- Keeps glue drops, dirt and fingers off the front and top of a turning ball screw while a saddle runs along it. A separate cover shuts the rear; its top ends at y = 31 mm.
- Datum: the base plate's top, the screw's axis in plan (y = 0, front negative) and the thrust block's face (x = 0).
- The screw is 25 mm thick, 42 mm up. Its nut housing fills y = ±37 mm, from 12 to 70 mm up. A neck rises from it at y = 15 to 29 mm to the saddle.
- The saddle's underside is 76 mm up. Its legs stand outside y = ±45 mm from 42 mm up, and its carriages outside ±56 mm from 4.6 mm up.
- A tail block, 76 mm wide and 70 mm high, stands at x = 1,098 to 1,118 mm.
- M4 threads in the base: y = -50 mm, x = 24, 314, 734 and 1,024 mm.
- 150 a year.

Between the moving housing at 70 mm and the saddle at 76 mm there are 6 mm for the cover's top. A 1.5 mm sheet with its upper face at 74 mm leaves 2.5 mm below and 2 mm above. DC01 holds this shape over the length and is cheap to fold.

The section has two bends. A foot lies on the base, a wall stands with its outer face at y = -41 mm, and a top reaches over the screw to y = 13 mm. The wall passes the housing by 2.5 mm and the saddle's leg by 4 mm. The top stops 2 mm short of the neck, so the screw is roofed over completely.

That stops falling drops, but not fingers. The slot left for the neck, between this top and the rear cover's, is 18 mm wide, and a finger in it meets the turning screw after about 21 mm, or is caught by the neck. The neck needs the slot, so the cover alone can't cure this. The designer of the machine's hood is therefore asked for light curtains of 14 mm resolution across every open way to the slot, at the front and both sides of the work space. They must stand clear of the whole sweep of the arm on the saddle, which would break their beams, and at least 200 mm from the slot, and stop the screw within 0.1 s: a hand moves at 2 m/s, so it covers 200 mm in that time. The drive brakes the screw in 0.04 s, which leaves 0.06 s for the curtains and their relay. The price is that the screw stands still while a hand loads the work. The cover's shape stays the same with them. Until they are fitted, fingers aren't kept off the screw, and the machine must not run.

The foot is 15.5 mm wide. It reaches just under the carriages, which clear it by 3.1 mm, and has four 4.5 mm holes. The cover is 1,118 mm long: it starts 2 mm from the thrust block and runs over the tail block, so that end is shut in too.

CAD program (build123d, mm):

```python
"""Front screw cover. Here x = 0 lies 524 mm from the thrust block's face, toward the tail block."""

from types import SimpleNamespace as Sizes
from build123d import *

RIGHT, LEFT, REAR, FORE, UP, DOWN = (Vector(v) for v in ((1, 0, 0), (-1, 0, 0), (0, 1, 0), (0, -1, 0), (0, 0, 1), (0, 0, -1)))
SIDES = (-1, 1)
CUT = Mode.SUBTRACT
CLEAR = {3: 3.4, 4: 4.5, 5: 5.5, 6: 6.6, 8: 9, 10: 11, 12: 13.5}
SKIN = 1.5
X_NECK = (15, 29)
X_COVER = Sizes(ends=(-522, 596), half=41, high=74, foot=56.5, play=2, screws=[(x, s * 50) for s in SIDES for x in (-500, -210, 210, 500)])


def span(size):
    return (-size / 2, size / 2) if isinstance(size, (int, float)) else tuple(sorted(size))


def pegs(points, way, d, long, mode=Mode.ADD):
    """A cylinder from each point along way."""
    with Locations(*(Plane(p, z_dir=way).location for p in points)):
        Cylinder(d / 2, long, align=(Align.CENTER, Align.CENTER, Align.MIN), mode=mode)


def holes(points, way, d, deep):
    pegs(points, way, d, deep, CUT)


def outline(*corners):
    """A sketch through corners (x, y) or (x, y, radius)."""
    points = [c[:2] for c in corners]
    area = sum(a[0] * b[1] - a[1] * b[0] for a, b in zip(points, points[1:] + points[:1]))
    with BuildSketch() as sketch:
        Polygon(*(points if area > 0 else points[::-1]), align=None)
        for x, y, r in (c for c in corners if len(c) == 3):
            fillet(sketch.vertices().sort_by_distance((x, y, 0))[0], r)
    return sketch.sketch


def prism(sketch, axis, limits, mode=Mode.ADD):
    """Extrudes a sketch between two limits: one in (y, z) along "x", in (x, z) along "y", in (x, y) along "z"."""
    low, high = span(limits)
    plane = {"x": Plane.YZ.offset(low), "y": Plane.XZ.offset(-high), "z": Plane.XY.offset(low)}[axis]
    extrude(plane * sketch, high - low, dir=plane.z_dir, mode=mode)


def bent(points, t, r=None):
    """The section of a bent sheet: one skin runs through the points, and the metal lies to its left."""
    r, path = r or t, [Vector(p) for p in points]
    ways = [(b - a).normalized() for a, b in zip(path, path[1:])]
    near, far = [], []
    for p, a, b in zip(path, ways[:1] + ways, ways + ways[-1:]):
        q, turn = p + UP.cross(a + b) * (t / (1 + a.dot(b))), a.cross(b).Z
        radii = [(), ()] if abs(turn) < 1e-6 else [(r + t,), (r,)][:: 1 if turn > 0 else -1]
        near.append((p.X, p.Y, *radii[0]))
        far.append((q.X, q.Y, *radii[1]))
    return outline(*near, *far[::-1])


side = -1

c, lip = X_COVER, X_NECK[side > 0] + side * X_COVER.play
with BuildPart() as part:
    prism(bent([(side * c.foot, SKIN), (side * c.half, SKIN), (side * c.half, c.high), (lip, c.high)][::side], SKIN), "x", c.ends)
    holes([(x, y) for x, y in c.screws if side * y > 0], UP, CLEAR[4], SKIN)

result = part.part
```
